- A monitor mast turns by hand above a plastic deck. This part gives its felt drag ring a firm, flat seat, and covers the deck from there to the arm's column.
- Datum: the mast's turning axis at the deck surface; the column lies toward −x.
- A fixed post rises on the axis. It is 100 mm in diameter in its 102 mm deck hole, and 76 mm from the deck's surface up.
- A stop pin rises 76 mm from the axis at 200°. It is 25 mm thick in its 28 mm deck hole, and 12 mm from just under the deck's surface up.
- The felt ring is 170 mm inside, 186 mm outside and 6.35 mm thick when free. It should be squeezed by about a sixth under the mast's foot, whose underside is 10 mm above the deck. The felt is glued to this part, and the foot slides on it. This part is glued to the deck.
- The column's sleeve is 122 mm wide and ends in a flat face at x = −198, with corners of 15 mm radius. That is its size at the deck; within 5 mm of height it draws in by 3 mm all round.
- Drag: about 20 N m.
- 60 a year. Wiped daily.

The felt sets the thickness. Squeezed by a sixth it is 5.3 mm high, which leaves 4.7 mm under it. Plate of 4.76 mm is a stock size and squeezes it by 17%. Mild steel stays flat under the ring and does not creep as a plastic seat might. Laser cutting makes outline and holes in one step, and a dark coating protects it. The laser leaves sharp edges, and a hand wipes over them daily, so the plate's upper edge is broken by 0.3 mm all round before coating. The holes' edges lie out of reach under the mast's foot.

The disc is 190 mm across, so the 186 mm felt has 2 mm of plate outside it. Its centre hole is 77 mm for the 76 mm post, and covers the larger hole in the deck. The stop pin passes a 13.5 mm hole with 0.75 mm all round, so the mast's stop never loads the disc or its bond.

A tongue 122 mm wide runs to 0.5 mm from the column's sleeve. It is one piece with the disc, so there is no seam between the two to clean. The gap at the sleeve would hold dirt, though: it widens from 0.5 mm at the deck to 3.8 mm at the plate's broken upper edge, and at the sleeve's rounded corners from 6.6 mm at the deck to 9.6 mm at the top. So it is filled with silicone, smoothed flush with the plate's top and sides, once disc and sleeve are bonded.

CAD program (build123d, mm):

```python
"""Swivel disc. Its tongue runs along the deck to the column's sleeve."""

import math
from build123d import *

def sin(a):
    return math.sin(math.radians(a))


def cos(a):
    return math.cos(math.radians(a))


def polar(r, a):
    return r * cos(a), r * sin(a)


ARM_X = -241
SLEEVE_R = 58
SLEEVE_REAR = 65
SLEEVE_FLARE = 3
SWIVEL_X = 25
SWIVEL_D = 190
SWIVEL_POST = (76, 100)
SWIVEL_STOP = (76, 200)
STOP_POST = (25, 12)
EDGE_BREAK = 0.3  # on the cut edges that a hand meets, before they are coated
UP = (Align.CENTER, Align.CENTER, Align.MIN)


def top(z):
    return Plane.XY.offset(z)


def spot(face, x, y):
    """The place (x, y) on a face, with z out of it."""
    return face.location * Pos(x, -y if face.z_dir.Z < -0.999 else y)


def block(x0, x1, y0, y1, z0, z1, mode=Mode.ADD):
    add(Solid.make_box(x1 - x0, y1 - y0, z1 - z0, Plane((x0, y0, z0))), mode=mode)


def peg(face, places, d, height, mode=Mode.ADD):
    add([Solid.make_cylinder(d / 2, height).moved(spot(face, *p)) for p in places], mode=mode)


DISC_T = 4.76

with BuildPart() as disc:
    half = SLEEVE_R + SLEEVE_FLARE
    Cylinder(SWIVEL_D / 2, DISC_T, rotation=(0, 0, 180), align=UP)  # turned so that its seam lies in the tongue
    block(ARM_X + SLEEVE_REAR + SLEEVE_FLARE + 0.5 - SWIVEL_X, 0, -half, half, 0, DISC_T)  # the gap to the sleeve is filled with silicone once both are bonded
    chamfer(disc.faces().sort_by(Axis.Z)[-1].edges(), EDGE_BREAK)
    peg(top(0), [(0, 0)], SWIVEL_POST[0] + 1, DISC_T, Mode.SUBTRACT)
    peg(top(0), [polar(*SWIVEL_STOP)], STOP_POST[1] + 1.5, DISC_T, Mode.SUBTRACT)

result = disc.part
```
